Please design the plate on which a robot's column stands. Everything is measured from the column's axis.

Above it comes a square steel tube, 177.8 mm wide with a 6.35 mm wall, to be welded on. Four upright steel ribs, 8 mm thick, stand on the middle of its sides and reach 133 mm from the axis. Below it lies a flat steel deck, 12.7 mm thick, with eight M12 threads at (±118, ±60) and (±60, ±118) mm. The screws are 30 mm long under the head, with 24 mm washers 2.5 mm thick, and should use most of the deck's thread without coming out below.

The arm puts a moment of 1150 N m on the column in any direction, and some 1.3 kN of weight. Air must be able to leave the tube during welding and in the coating oven. 500 a year.

Bolt pull decides little here. With the moment square to a side, the outermost screws see 1,150,000 x 118 / 70,100 = 1.9 kN each. Two of them, 29 mm from the tube's face, bend the plate with 113 N m; over 280 mm of width and 15.88 mm of thickness that is 10 MPa, even without the ribs.

The thickness suits the screws as well: 30 less 2.5 and 15.88 leaves 11.6 mm of thread in the 12.7 mm deck.

I make it 280 mm square. That holds the ribs at 133 mm and leaves 10 mm of plate outside each washer. The corners have a 20 mm radius so that nobody catches a shin on them.

The plate is S235, laser-cut in one go with its holes, then tumbled for the powder coat. The screw holes are 14.5 mm, which takes up welding distortion; the washers bridge the play. A 60 mm hole in the middle vents the tube.

The part in CadQuery (millimetres):

```python
"""Column foot plate."""

import cadquery as cq

COLUMN_FOOT_W = 280
COLUMN_FOOT_T = 15.88
COLUMN_SCREW_PITCH = (236, 120)
COLUMN_VENT_D = 60


def make_column_foot():
    return (
        cq.Workplane("XY")
        .box(COLUMN_FOOT_W, COLUMN_FOOT_W, COLUMN_FOOT_T, centered=(True, True, False))
        .edges("|Z")
        .fillet(20)
        .cut(cq.Workplane("XY").circle(COLUMN_VENT_D / 2).extrude(COLUMN_FOOT_T))
        .cut(
            cq.Workplane("XY")
            .rarray(*COLUMN_SCREW_PITCH, 2, 2)
            .circle(7.25)
            .extrude(COLUMN_FOOT_T)
        )
        .cut(
            cq.Workplane("XY")
            .rarray(*COLUMN_SCREW_PITCH[::-1], 2, 2)
            .circle(7.25)
            .extrude(COLUMN_FOOT_T)
        )
    )


result = make_column_foot()
```
